Steel posts on a survey boat's deck carry the frames that join its hulls. The deck is a 2.3 mm formed skin, so each post needs a seat beneath it. This one is for the forward post on a hull's port side.

- Datum: a point on the upright post axis, about 29 mm above the deck.
- The post is 8 mm in diameter and ends 62 mm below the datum. A 4 mm pin crosses it athwartships, 54 mm below.
- The deck has a 14.3 mm hole for this seat. It is cambered and slopes outboard at about 30°.
- Load: 125 N in any level direction, up to 46 mm above the datum.
- Room under the deck: 25 mm inboard and 15 mm outboard of the axis.
- A 3.5 × 13 screw comes down through the deck 20 mm ahead, to hold the part while it is being fixed.
- No water may pass down the post. 20 a year.

The top must follow a cambered, sloping deck while the bore stays upright. Milling that for 20 pieces a year is slow and a mould would not pay, so the block is printed in PA12.

A 3 mm pad, 36 × 90 mm, lies against the deck and spreads the load fore and aft, where there is room. An 18 mm boss runs down round the post, braced by a 4 mm rib along the pad. A 14 mm spigot stands 6 mm proud of the deck at the post's axis, so standing water has to climb before it reaches the post.

The bore is 8.3 mm, which leaves room for adhesive. It is blind, with 4 mm of floor under the post. The grip is about 39 mm long. With 125 N on an 89 mm lever to the middle of the grip the moment is 11.1 N m, and the edge pressure 6 × 11,100 / (8 × 39²) + 125 / (8 × 39) = 5.9 MPa, little for nylon.

The 4 mm cross hole lines the post up, and a small boss ahead takes the holding screw. The cross hole also opens the bore into the hull, so the blind floor alone does not keep water out: adhesive has to fill the gap round the post and seal the pin's ends.

CAD program (CadQuery, mm):

```python
"""Fore port block."""

import math
import cadquery as cq


def tan(angle):
    return math.tan(math.radians(angle))


BOND = 0.2  # bond line of the structural adhesive
SHEER_Z, SHEER_FALL = 182, 2.4
SKIN = 2.3  # 3 mm sheet after forming
CROWN_AT = (0, 0.35, 0.65, 0.85)  # shares of the half breadth
CROWN = [  # y, half breadth, heights over the sheer at those shares
    (-594, 14, (3, 2.6, 1.7, 0.8)),
    (-546, 39, (17, 15, 10, 5)),
    (-486, 68, (29, 25.5, 17, 8)),
    (-416, 97, (39, 34, 22.5, 11)),
    (-336, 122, (47, 41, 27, 13)),
    (-246, 142, (52, 46, 31, 15)),
    (-146, 153, (54, 49, 35, 18)),
    (-40, 155, (55, 51, 39, 21)),
    (80, 155, (56, 53, 43, 24)),
    (220, 155, (55, 53, 45, 25)),
    (370, 155, (47, 46, 40, 21)),
    (525, 155, (33, 33, 30, 14)),
]
SHEER = cq.Location((0, 0, SHEER_Z), (1, 0, 0), -SHEER_FALL)
HATCH_R = 10
POST_X = 120
POST_Z = 240
POST_LENGTH, POST_PIN, POST_PIN_D = 62, 54, 4  # the post stands on the floor of its bore; the cross pin sets which way it faces
KEEPER_Y = -20
KEEPER_BOSS = (10, 19)
BLOCK_X, BLOCK_L, BLOCK_T, BLOCK_RIB = (98, 134), 90, 3, 4  # backing block under the side deck
BLOCK_BOSS_D, BLOCK_BORE, BLOCK_DEPTH = 18, 8.3, 66  # depth from the datum, which is the program's origin
SPIGOT_D = 14
SPIGOT_H = 6
FRAME_Y = 200
TRAY_PILOT = (2.7, 11)


def blind_hole(d, depth):
    """The room of a drilled hole below z = 0."""
    return (
        cq.Workplane("XZ")
        .polyline([(0, 0), (d / 2, 0), (d / 2, -depth), (0, -depth - d / 2 / tan(59))])
        .close()
        .revolve(360, (0, 0), (0, 1))
        .val()
    )


def camber(row):
    """Points across the deck at one row, running on past the sheer."""
    y, half, heights = row
    right = [*zip(CROWN_AT, heights), (1, 0), (1.15, -1.2 * heights[-1] - 1)]
    return [cq.Vector(share * half, y, z) for share, z in [(-s, z) for s, z in right[:0:-1]] + right]


def crown(wall):
    """All that lies a wall below the cambered top of the deck."""
    net, sections = [camber(row) for row in CROWN], []
    steps = [p.x / CROWN[0][1] for p in net[0]]
    for k, row in enumerate(net):
        line = cq.Edge.makeSpline(row, parameters=steps)
        fore, aft = net[max(k - 1, 0)], net[min(k + 1, len(net) - 1)]
        points = []
        for step, p, a, b in zip(steps, row, fore, aft):
            across = line.tangentAt(step, mode="parameter")
            normal = cq.Vector(-across.z, 0, across.x)
            points.append(p - normal * (wall * math.hypot(1, (b - a).dot(normal) / (b.y - a.y))))
        first, last = points[0], points[-1]
        foot = cq.Wire.makePolygon(
            [last, cq.Vector(last.x + 10, last.y, -70), cq.Vector(first.x - 10, first.y, -70), first]
        )
        sections.append(cq.Wire.assembleEdges([cq.Edge.makeSpline(points, parameters=steps), *foot.Edges()]))
    return cq.Solid.makeLoft(sections)


def on_deck(x, y):
    """The place on the deck's outer face over x, y, with z square to it."""
    hull = crown(0).moved(SHEER)
    plumb = cq.Edge.makeLine(cq.Vector(x, y, SHEER_Z), cq.Vector(x, y, POST_Z))
    point = max(plumb.intersect(hull).Vertices(), key=lambda v: v.Z).Center()
    normal = hull.facesIntersectedByLine((x, y, POST_Z), (0, 0, -1))[0].normalAt(point)
    return cq.Location(cq.Plane(point, cq.Vector(0, 1, 0).cross(normal), normal))


end = -1

origin = cq.Location((-POST_X, -end * FRAME_Y, -POST_Z))
under_deck, under_pad = [crown(SKIN + BOND / 2 + t).moved(origin * SHEER) for t in (0, BLOCK_T)]
keeper = origin * on_deck(POST_X, end * FRAME_Y + KEEPER_Y)
deck = (origin * on_deck(POST_X, end * FRAME_Y)).toTuple()[0][2]
heel = deck - 3 * BLOCK_RIB
rib = [(BLOCK_BOSS_D / 4, 5 - BLOCK_DEPTH), (BLOCK_L / 2 - 2, heel), (BLOCK_L / 2 - 2, 0)]
rib += [(-y, z) for y, z in rib[::-1]]

block = (
    cq.Workplane("XY")
    .center(sum(BLOCK_X) / 2 - POST_X, 0)
    .rect(BLOCK_X[1] - BLOCK_X[0], BLOCK_L)
    .extrude(-BLOCK_DEPTH)
    .edges("|Z")
    .fillet(HATCH_R)
    .cut(under_pad)
)
block = (
    block.union(cq.Workplane("XY").circle(BLOCK_BOSS_D / 2).extrude(-BLOCK_DEPTH))
    .union(cq.Workplane("YZ").polyline(rib).close().extrude(BLOCK_RIB / 2, both=True))
    .union(cq.Workplane(cq.Plane(keeper)).circle(KEEPER_BOSS[0] / 2).extrude(-KEEPER_BOSS[1]))
    .intersect(cq.Workplane(obj=under_deck))
)
block = block.cut(blind_hole(TRAY_PILOT[0], TRAY_PILOT[1] + 1).moved(keeper * cq.Location((0, 0, -SKIN))))
block = block.union(
    cq.Workplane("XY", origin=(0, 0, deck + SPIGOT_H)).circle(SPIGOT_D / 2).extrude(-3 * SPIGOT_H)
).cut(cq.Workplane("XY").circle(BLOCK_BORE / 2).extrude(-POST_LENGTH))

# the chamfers run on round the whole rim of the pad, above and below
block = block.faces("<X").edges("not |Z").chamfer(0.6)

block = block.cut(
    cq.Workplane("YZ", origin=(0, 0, -POST_PIN)).circle(POST_PIN_D / 2).extrude(BLOCK_BOSS_D, both=True)
)

result = block
```
